A full tank hangs under a drone's frame plate on four thin straps, and in a banked turn it would swing sideways. Your part braces it. Use the plate's underside on the craft's centre line as datum, y across.

The plate has two holes for M4 screws at y = ±12. The tank's shoulders offer an M6 thread each side at y = ±119.9, 86.5 mm below the plate, on pads that slope down and outward at 42°. A battery, 124 wide, lies between the shoulders with its top 56 mm below the plate. It is strapped down and slides out lengthwise, so keep at least 10 mm off it.

Tank, load and battery come to about 25 kg; allow 125 N sideways. The tank comes off for cleaning. Chemicals drip here. One per craft, 150 a year.

Two struts slope from the plate to the shoulders, so the side load runs mostly along them. At 125 N each carries about 125 / 2 / cos 42° = 84 N, which is little for an 18 × 3 mm strip. Between screw and bend, about 15 mm apart, it bends the strip to some 30 MPa.

One laser-cut strip with two bends makes the whole brace, with no tooling and no joint. I take 5052-H32 because it bends without cracking, and anodise it against the drips.

The middle is flat for about 53 mm and takes the two M4 screws. The legs slope at 42°, the same as the pads, so their ends lie flat under the M6 screws without a third bend. That angle also carries them about 16 mm clear of the battery's upper corners. The ends are rounded at 4 mm.

CAD program (CadQuery, mm):

```python
"""Yoke. Two struts from the tank's shoulders that meet under the lower plate, so that the tank can't sway on its hangers."""

import math
import cadquery as cq

ARM_Z = 610  # height of the arm axes
CLEAR = {3: 3.4, 4: 4.5, 5: 5.5, 6: 6.6}  # clearance holes
PLATE_T = 3
PLATE_GAP = 50
LOWER_Z = ARM_Z - PLATE_GAP / 2 - PLATE_T
TANK_HALF = 132
SHOULDER_Z0 = 482
SHOULDER_Z1 = 525
SHOULDER_Y = 84
HANGER_W = 18
YOKE_T, YOKE_BOLT_Y = 3, 12  # the brace from both shoulders to the lower plate
STRAP_BOLT = 18
SHOULDER_SLOPE = math.atan2(SHOULDER_Z1 - SHOULDER_Z0, TANK_HALF - SHOULDER_Y)
SHOULDER_SEAT = (TANK_HALF - STRAP_BOLT * math.cos(SHOULDER_SLOPE), SHOULDER_Z0 + STRAP_BOLT * math.sin(SHOULDER_SLOPE))
INSERT_FLANGE = 2
YOKE_LEG = (LOWER_Z - YOKE_T - SHOULDER_SEAT[1] - INSERT_FLANGE * math.cos(SHOULDER_SLOPE)) / math.sin(SHOULDER_SLOPE)  # from the bend to the screw
YOKE_HALF = SHOULDER_SEAT[0] + INSERT_FLANGE * math.sin(SHOULDER_SLOPE) - YOKE_LEG * math.cos(SHOULDER_SLOPE)

c, s = math.cos(SHOULDER_SLOPE), math.sin(SHOULDER_SLOPE)
end = (YOKE_HALF + (YOKE_LEG + HANGER_W / 2) * c, -YOKE_T - (YOKE_LEG + HANGER_W / 2) * s)
half = [(YOKE_HALF, -YOKE_T), end, (end[0] + YOKE_T * s, end[1] + YOKE_T * c), (YOKE_HALF + YOKE_T * math.tan(SHOULDER_SLOPE / 2), 0)]
inner_bends = cq.selectors.BoxSelector((-1, -YOKE_HALF - 1, -YOKE_T - 0.1), (1, YOKE_HALF + 1, -YOKE_T + 0.1))
yoke = (
    cq.Workplane("YZ")
    .polyline(half + [(-y, z) for y, z in reversed(half)])
    .close()
    .extrude(HANGER_W / 2, both=True)
    .faces(">Z")
    .edges("|X")
    .fillet(2 * YOKE_T)
    .edges("|X")
    .edges(inner_bends)
    .fillet(YOKE_T)
    .edges()
    .filter(lambda edge: abs(edge.Length() - YOKE_T) < 0.01)
    .fillet(4)
)
for side in (-1, 1):
    seat = cq.Plane(
        origin=(0, side * SHOULDER_SEAT[0], SHOULDER_SEAT[1] - LOWER_Z),
        xDir=(1, 0, 0),
        normal=(0, side * s, c),
    )
    yoke = yoke.cut(cq.Workplane(seat).circle(CLEAR[6] / 2).extrude(3 * YOKE_T))
yoke = yoke.cut(
    cq.Workplane("XY")
    .pushPoints([(0, -YOKE_BOLT_Y), (0, YOKE_BOLT_Y)])
    .circle(CLEAR[4] / 2)
    .extrude(-YOKE_T)
)

result = yoke
```
